Something has to hold down the outer ring of the shoulder bearing in a prosthetic arm, and also stop the joint at both ends of its travel.

The bearing is 76 mm outside, with its top flush with the housing's face. That face is 92 across and has six M2.5 threads on 84 mm, the first at 30° from the line down the arm. On that line, 62.16 mm out, stands a motor boss of 42 mm with a 2 mm blend at its foot. Inside, a ring of 64.5 mm turns with the yoke. It carries a sector 70.8 across whose gap is cut for a 10 mm wide stop at 240°. The drive can push on the stop with 28 N m. A flat ring sensor, 79 x 72, is glued on top, 2 mm above the face, and the yoke passes 1 mm higher. 12 a year.

If the ring sat flat on the housing, the bearing could be left loose. So a lip from 71.5 to 75.8 mm stands 0.15 mm proud, and the screws pull it onto the bearing first.

The stop is a lug left standing in the bore, 10 mm wide and 3 mm deep, so it needs no screws of its own. At a radius of 34 mm, 28 N m is about 820 N. Over a root of 10 x 1.85 mm that shears at 44 MPa, which 6061 bears easily. Round reliefs beside the lug let the mill finish its faces square.

I turn the ring from tube to 91 mm and mill the rest. A round notch of 46 mm passes the boss and its blend, and leaves 3.4 mm of ring at the narrowest place. The screws are countersunk, so nothing rises above the sensor's seat.

The part in FreeCAD (millimetres):

```python
"""Shoulder clamp. Z rises toward the yoke, and the housing's face lies at 5. X runs down the arm; angles count from it, anticlockwise as seen from the yoke."""

import math
import FreeCAD as App
import Part
from FreeCAD import Vector

FLEXION = (-30, 150)
NIP = 0.15
CLEAR = {2: 2.4, 2.5: 2.9, 3: 3.4, 4: 4.5}
SUNK_HEAD = 2.24  # ISO 10642, times the thread
BEARINGS = {"684": (4, 9, 4), "685": (5, 11, 5), "686": (6, 13, 5), "MR128": (8, 12, 3.5), "6700": (10, 15, 4), "6801": (12, 21, 5), "6806": (30, 42, 7),
            "6708": (40, 50, 6), "6808": (40, 52, 7), "RA5008": (50, 66, 8), "RA6008": (60, 76, 8)}
FACE = 5
SHOULDER_D = 92
BOSS_AT = 62.16
BOSS_D = 42
BOSS_BLEND = 2
YOKE_RING, CLAMP_BORE, FLEX_LUG, FLEX_LUG_HALF, RELIEF = 64.5, 71.5, 180 + sum(FLEXION) / 2, 5, 1.7  # the flexor's stop lies between ring and bore
CLAMP_T = 2
CLAMP_PCD = 84


def polar(r, angle):
    return r * math.cos(math.radians(angle)), r * math.sin(math.radians(angle))


def circle(pcd, count, start=0):
    return [polar(pcd / 2, start + k * 360 / count) for k in range(count)]


def holes(d, start, end, at):
    return [Part.makeCylinder(d / 2, end - start, Vector(x, y, start)) for x, y in at]


def countersink(wide, narrow, face, at):
    return [Part.makeCone(wide / 2, narrow / 2, (wide - narrow) / 2, Vector(x, y, face), Vector(0, 0, -1)) for x, y in at]


def sunk_holes(thread, face, end, at):
    """Clearance holes, countersunk at the face."""
    return holes(CLEAR[thread], end, face, at) + countersink(SUNK_HEAD * thread, thread, face, at)


def turned(profile):
    """A body of revolution through corners (diameter, length) or (diameter, length, chamfer)."""
    corners, points = [Vector(p[0] / 2, 0, p[1]) for p in profile], []
    for k, (p, here) in enumerate(zip(profile, corners)):
        if p[2:]:
            for side in (corners[k - 1], corners[(k + 1) % len(corners)]):
                points.append(here + (side - here).normalize() * p[2])
        else:
            points.append(here)
    face = Part.Face(Part.makePolygon(points + [points[0]]))
    return face.revolve(Vector(0, 0, 0), Vector(0, 0, 1), 360)


def bore_pocket():
    """The bore with its two reliefs; leaves the stop lug."""
    r = CLAMP_BORE / 2
    relief_u, relief_v = r - 0.6, FLEX_LUG_HALF + RELIEF
    relief_r = math.hypot(relief_u, relief_v)
    relief_angle = math.degrees(math.atan2(relief_v, relief_u))
    spread = math.degrees(math.acos((r**2 + relief_r**2 - RELIEF**2) / (2 * r * relief_r)))
    lug_angle = math.degrees(math.asin(FLEX_LUG_HALF / r))
    near, far = relief_angle - spread, relief_angle + spread

    def point(radius, angle):
        return Vector(*polar(radius, angle), FACE)

    def arc(a, b, c):
        return Part.Arc(a, b, c).toShape()

    inner_low, inner_high = Vector(20, -FLEX_LUG_HALF, FACE), Vector(20, FLEX_LUG_HALF, FACE)
    edges = [
        Part.LineSegment(inner_low, inner_high).toShape(),
        Part.LineSegment(inner_high, point(r, lug_angle)).toShape(),
        arc(point(r, lug_angle), point(r, (lug_angle + near) / 2), point(r, near)),
        arc(point(r, near), point(relief_r + RELIEF, relief_angle), point(r, far)),
        arc(point(r, far), point(r, 180), point(r, -far)),
        arc(point(r, -far), point(relief_r + RELIEF, -relief_angle), point(r, -near)),
        arc(point(r, -near), point(r, -(lug_angle + near) / 2), point(r, -lug_angle)),
        Part.LineSegment(point(r, -lug_angle), inner_low).toShape(),
    ]
    pocket = Part.Face(Part.Wire(edges)).extrude(Vector(0, 0, CLAMP_T))
    pocket.rotate(Vector(0, 0, 0), Vector(0, 0, 1), FLEX_LUG)
    return pocket


top, lip, lug = FACE + CLAMP_T, BEARINGS["RA6008"][1] - 0.2, YOKE_RING + 1
clamp = turned([(lug, FACE + NIP), (CLAMP_BORE, FACE + NIP), (CLAMP_BORE, FACE), (lip, FACE), (lip, FACE + NIP), (SHOULDER_D - 1, FACE + NIP), (SHOULDER_D - 1, top, 0.5), (lug, top)])
clamp = clamp.cut(bore_pocket())
for tool in holes(BOSS_D + 2 * BOSS_BLEND, FACE, top, [(BOSS_AT, 0)]):
    clamp = clamp.cut(tool)
for tool in sunk_holes(2.5, top, FACE, circle(CLAMP_PCD, 6, 30)):
    clamp = clamp.cut(tool)

result = clamp.removeSplitter()
Part.show(result)
```
